On top of a baby's toy robot stands an antenna that the child grips, swivels without end and pushes down by 9 mm. The whole 400 g toy also gets carried by it.

Heights are from the toy's floor, on the antenna's own axis. The head's roof guides it in a 16.45 mm bore, from 182.6 to 186.5. Below the roof is a chamber 22 mm across, and at 170.9 a fixed rib with a 15.3 mm hole, which must take the end of the push. Further down, the antenna moves a slider through a fork 1.8 thick with a slot 5.3 wide, its top at 136.9 when up. Round the fork there is 5 mm of room behind the axis and 6.3 in front. The wall behind reaches up to 148.

Pulls: 90 N upward, and 67 N sideways at 234. It may reach 280. Nothing that breaks off may fit a 31.7 mm cylinder. We make 100,000 a year.

Two things shape this part: the sideways pull and the narrow room at its foot. It is one ABS moulding, parted on its middle plane, with pockets from both faces down to a 2 mm web so that no section is thicker than about 5 mm.

The ring is 54 mm across, too big for the cylinder, with a 22.8 mm hole for fingers. A 21 mm flange bears under the roof when the toy is lifted and lands on the rib after 9 mm.

The sideways pull makes 67 × 48 = 3,200 N·mm at the roof. The tail takes it up about 50 mm lower, with some 65 N. The 16 mm stem sees about 23 MPa at the roof. The shank is 14 mm and tapers to a 9.2 mm tail at 158, so after the full push the thick part is still above the wall at 148. The tail has only one narrow slot, which keeps it near 25 MPa. A 5 mm neck between two collars turns freely in the fork.

The part in FreeCAD (millimetres):

```python
"""Antenna, drawn lying on its back: Y is the height above the toy's floor, X = 0 its axis, and Z = 0 the parting."""

import FreeCAD as App
import Part
from FreeCAD import Vector
from math import cos, radians, sin, sqrt, tan

WALL = 2.0
RIB_DRAFT = 0.6
FLANK_DRAFT = 2
RING_Y, RING_R, RING_HOLE_R, RING_EDGE, RING_CROWN, RING_RIM, RING_RIB, RING_SPOKES = 223, 27, 11.4, 4.6, 7, 1.8, 1.2, 6
STEM_D, STEM_TOP, STEM_SLOT, STEM_PITCH, STEM_DOT = 16, 197.6, 2.2, 3.5, (189, 3.2)  # dot: height, diameter
FLANGE_D, FLANGE_TOP, FLANGE_T = 21, 182.4, 2.5
SHANK_D, SHANK_END, TAIL_D, TIP_D, NECK_D, FORK_TOP = 14, 163, 9.2, 9.6, 5, 137  # the tip is guided about 50 below the top of the head's roof
TAIL_TOP, TAIL_SLOT, TAIL_SLOT_TOP = 158, 1.4, 159  # the shank tapers into the tail, above the wall behind it even after the full push
WEB = 1.0  # half the web between the pockets of the two faces
ORIGIN, Y_AXIS, Z_AXIS = Vector(0, 0, 0), Vector(0, 1, 0), Vector(0, 0, 1)


def slope(angle):
    return tan(radians(angle))


def drafted(root, width, x=0, rib=False):
    """The section, in XZ, of a pocket that narrows from the height root down to the web, or of a rib that widens."""
    lean = (root - WEB) * slope(RIB_DRAFT)
    top = width / 2
    foot = top + lean if rib else top - lean
    return Part.Face(Part.makePolygon([
        Vector(x - foot, 0, WEB), Vector(x + foot, 0, WEB),
        Vector(x + top, 0, root), Vector(x - top, 0, root), Vector(x - foot, 0, WEB)]))


def slot(root, x, low, high, width):
    """A drafted pocket with round ends, along Y from low to high."""
    r = width / 2
    foot = r - (root - WEB) * slope(RIB_DRAFT)
    middle = drafted(root, width, x).translated(Vector(0, low + r, 0)).extrude(Vector(0, high - low - width, 0))
    upper = Part.makeCone(foot, r, root - WEB, Vector(x, high - r, WEB), Z_AXIS, 180)
    lower = Part.makeCone(foot, r, root - WEB, Vector(x, low + r, WEB), Z_AXIS, 180)
    lower = lower.rotated(Vector(x, low + r, 0), Z_AXIS, 180)
    return middle.fuse([lower, upper]).removeSplitter()


def both_faces(body, pockets):
    """Sinks pockets into both faces of a piece, down to its web."""
    return body.cut(pockets + [pocket.mirror(ORIGIN, Z_AXIS) for pocket in pockets]).removeSplitter()


def parted(start, *lands):
    """The profile of a stepped shaft that lies in the parting of its mould: from start, each land is (diameter, where it ends); shoulders and ends lean back."""
    ends, radii, profile = [start, *(end for _, end in lands)], [0, *(d / 2 for d, _ in lands), 0], []
    for x, before, after in zip(ends, radii, radii[1:]):
        back = (after - before) * slope(FLANK_DRAFT)
        profile += [(x + min(back, 0), before), (x + max(back, 0), after)]
    return profile


def make_half_ring():
    """The ring above the parting, without its pockets; the corners of its section are rounded."""
    r = 1.2
    middle = (RING_R + RING_HOLE_R) / 2
    edge = Vector(RING_HOLE_R, 0, 0)
    corner = Vector(RING_HOLE_R + 0.2, 0, RING_EDGE)
    rise = RING_CROWN - RING_EDGE
    crown_r = ((middle - corner.x) ** 2 + rise ** 2) / (2 * rise)
    crown_centre = Vector(middle, 0, RING_CROWN - crown_r)

    # The centre of the rounding lies r inside both the flank and the crown
    up = (corner - edge).normalize()
    across = Vector(up.z, 0, -up.x)
    start = edge + across * r
    offset = start - crown_centre
    b = offset.dot(up)
    centre = start + up * (-b + sqrt(b ** 2 - offset.dot(offset) + (crown_r - r) ** 2))
    outward = (centre - crown_centre).normalize()
    low = centre - across * r
    high = centre + outward * r
    between = centre + (outward - across).normalize() * r

    flank = [Part.LineSegment(edge, low).toShape(), Part.Arc(low, between, high).toShape()]
    crest = Part.Arc(high, Vector(middle, 0, RING_CROWN), Vector(2 * middle - high.x, 0, high.z)).toShape()
    edges = flank + [crest] + [e.mirror(Vector(middle, 0, 0), Vector(1, 0, 0)) for e in reversed(flank)]
    edges.append(Part.LineSegment(Vector(RING_R, 0, 0), edge).toShape())
    return Part.Face(Part.Wire(edges)).revolve(ORIGIN, Z_AXIS, 360)


def make_ring():
    inner, outer = RING_HOLE_R + RING_RIM, RING_R - RING_RIM
    groove = (outer - inner - 2 * RING_RIB) / 3

    # Two quarters with radial ribs, two with ribs along the ring
    root = RING_CROWN + 0.1
    pocket = drafted(root, outer - inner, (outer + inner) / 2).revolve(ORIGIN, Z_AXIS, 360)
    pocket = pocket.rotated(ORIGIN, Z_AXIS, -2)
    spoke = drafted(root, RING_RIB, rib=True).translated(Vector(0, RING_HOLE_R, 0))
    spoke = spoke.extrude(Vector(0, RING_R - RING_HOLE_R, 0))
    ribs = []
    for quarter in (0, 180):
        for k in range(RING_SPOKES + 1):
            ribs.append(spoke.rotated(ORIGIN, Z_AXIS, quarter - 2 + 90 * k / RING_SPOKES - 90))
    for quarter in (88, 268):
        for k in (1, 2):
            section = drafted(root, RING_RIB - 0.02, inner + k * (groove + RING_RIB) - RING_RIB / 2, rib=True)
            ribs.append(section.revolve(ORIGIN, Z_AXIS, 90).rotated(ORIGIN, Z_AXIS, quarter))
    pockets = pocket.cut(ribs).Solids

    # The ribs are symmetric about the middle spoke, so the lower half is an upper one turned over about it.
    # The seams of both halves run along the spoke at the stem
    half = make_half_ring()
    spoke_axis = Vector(cos(radians(43)), sin(radians(43)), 0)
    upper = half.rotated(ORIGIN, Z_AXIS, 268).cut(pockets)
    lower = half.rotated(ORIGIN, Z_AXIS, 178).cut(pockets).rotated(ORIGIN, spoke_axis, 180)
    return upper.fuse(lower).translated(Vector(0, RING_Y, 0))


def make_shaft():
    """Tail, shank, flange and stem, turned about Y. The seam lies on the parting."""
    fork = FORK_TOP - WALL - 0.3
    tail = parted(fork - WALL, (TIP_D, fork), (NECK_D, FORK_TOP), (TIP_D, FORK_TOP + WALL), (TAIL_D, TAIL_TOP))
    stem = parted(SHANK_END, (SHANK_D, FLANGE_TOP - FLANGE_T), (FLANGE_D, FLANGE_TOP), (STEM_D, STEM_TOP))
    profile = [*tail[:-1], *stem[1:]]

    # The top corner of the stem is rounded
    r = 1.5
    lean = radians(FLANK_DRAFT)
    centre_r = STEM_D / 2 - r
    centre_y = STEM_TOP - centre_r * slope(FLANK_DRAFT) - r / cos(lean)
    halfway = radians((90 + FLANK_DRAFT) / 2)
    first = Vector(-STEM_D / 2, centre_y, 0)
    between = Vector(-centre_r - r * sin(halfway), centre_y + r * cos(halfway), 0)
    last = Vector(-centre_r - r * sin(lean), centre_y + r * cos(lean), 0)

    points = [Vector(-radius, y, 0) for y, radius in profile[:-2]] + [first]
    edges = Part.makePolygon(points).Edges
    edges.append(Part.Arc(first, between, last).toShape())
    edges += Part.makePolygon([last, Vector(0, STEM_TOP, 0), points[0]]).Edges
    return Part.Face(Part.Wire(edges)).revolve(ORIGIN, Y_AXIS, 360)


def make_antenna():
    antenna = make_ring().fuse(make_shaft()).removeSplitter()

    root = STEM_D / 2 + 0.1
    dot_r = STEM_DOT[1] / 2
    dot = Part.makeCone(dot_r + (root - WEB) * slope(RIB_DRAFT), dot_r, root - WEB, Vector(0, STEM_DOT[0], WEB))
    dot = dot.rotated(Vector(0, STEM_DOT[0], 0), Z_AXIS, 90)
    slots = []
    for k in range(4):
        x = (k - 1.5) * STEM_PITCH
        slots += slot(root, x, FLANGE_TOP + 0.5, RING_Y - RING_R - 0.5, STEM_SLOT + 0.1).cut(dot).Solids
    # Two slots core the shank; the tail has a single narrow one, which leaves it strong across the ring
    for count, width, low, high in ((2, STEM_SLOT, TAIL_SLOT_TOP + RING_RIB, FLANGE_TOP - FLANGE_T - 1), (1, TAIL_SLOT, FORK_TOP + WALL + 0.4, TAIL_SLOT_TOP)):
        for k in range(count):
            slots += slot(root, (k - (count - 1) / 2) * STEM_PITCH, low, high, width).Solids
    return both_faces(antenna, slots)


result = make_antenna()
Part.show(result)
```
